This body joins the lift and the rotation of a wafer stage. It stands on a slide; datum is the slide's top face and the rotation axis.

- A steel wedge, 16 wide, 32 long and up to 19 high, slides on that face along y. It must be stopped at y ±28.
- Its screw runs along y at z 7, in two pressed bushes of 10.04 outside diameter, 9 and 6 long, one at each end.
- Two bearings 25 x 37 x 7 stand with their lower faces at z 22 and 34. A spacer and a 60 N spring between them push the outer rings apart until they are bonded. The sleeve that turns in them reaches down to z 20, where it is 28.5 in diameter.
- A piston end of 17 diameter comes down through the middle to z 15.5.
- The slide is tapped M4 at x ±21, y ±34.

Room: x ±36, y 43, z 42. The wedge carries under 30 N. 40 a year.

The bearings must stand square over the wedge's way, so I make one block of it, 56 x 84 x 41, milled from 6061 and black anodised. A casting would need the same cuts.

The way is 16.2 wide and 20 high, open below so that the wedge runs on the slide itself. It ends at y ±28, and these ends are the stops: 56 less the wedge's 32 leaves 24 of travel. Each end is widened to 24, so that the cutter's radius stays out of the wedge's corners. The end walls are 14 thick and hold the bushes. Their 10 mm bore runs through both in one pass, which keeps the screw in line.

From the top, one bore of 37.02 takes both bearings. The lower one stops on a shoulder at z 22. Inside the shoulder a 33 mm recess goes down to z 19, and clears the turning sleeve by 1 below and 2.25 all round. Below it a 20 mm hole clears the piston's end by 1.5 all round. Four M4 screws are sunk 11.5 into the corners.

CAD program (OpenSCAD, mm):

```openscad
// Lift body.

$fn = 96;
eps = 0.01;

// Clearance and counterbore diameters for M4 screws
CLEARANCE = 4.5;
COUNTERBORE = 8;

LIFT_H = 41;
LIFT_HALF = 42;
LIFT_SCREW_X = 21;
LIFT_SCREW_Y = 34;
LIFT_AXIS = 7;
LIFT_SCREW_SUNK = 11.5;
BUSH_D = 10;
WEDGE_L = 32;
WEDGE_W = 16;
WEDGE_RUN_OUT = 4;
THETA_BEARING_Z = [22, 34];
THETA_SEAT = 37.02;
GUIDE_PLAY = 0.1;

low = THETA_BEARING_Z[0];
seat = THETA_SEAT / 2;
room = WEDGE_L - WEDGE_RUN_OUT;

// A centred rectangle with rounded corners.
module rounded(size, radius) {
    offset(r = radius)
        square([size[0] - 2 * radius, size[1] - 2 * radius], center = true);
}

// A through hole from the top face, with its counterbore.
module counterbore(depth, sunk) {
    translate([0, 0, -depth - eps])
        cylinder(d = CLEARANCE, h = depth + 2 * eps);
    translate([0, 0, -sunk])
        cylinder(d = COUNTERBORE, h = sunk + eps);
}

difference() {
    linear_extrude(LIFT_H)
        rounded([56, 2 * LIFT_HALF], 3);

    // The wedge's way, widened at its ends for the cutter
    translate([0, 0, -eps])
        linear_extrude(20 + eps) {
            square([WEDGE_W + 2 * GUIDE_PLAY, 2 * room], center = true);
            for (y = [-1, 1] * (room - 4))
                translate([0, y])
                    rounded([24, 8], 3.5);
        }

    // One seat for both 6805 bearings, their spacer and their spring
    rotate_extrude()
        polygon([
            [0, -eps], [10, -eps], [10, low - 3], [16.5, low - 3],
            [16.5, low], [seat, low], [seat, LIFT_H + eps], [0, LIFT_H + eps]
        ]);

    for (x = [-1, 1] * LIFT_SCREW_X, y = [-1, 1] * LIFT_SCREW_Y)
        translate([x, y, LIFT_H])
            counterbore(LIFT_H, LIFT_SCREW_SUNK);

    translate([0, 0, LIFT_AXIS])
        rotate([90, 0, 0])
            cylinder(d = BUSH_D, h = 2 * LIFT_HALF + 2 * eps, center = true);
}
```
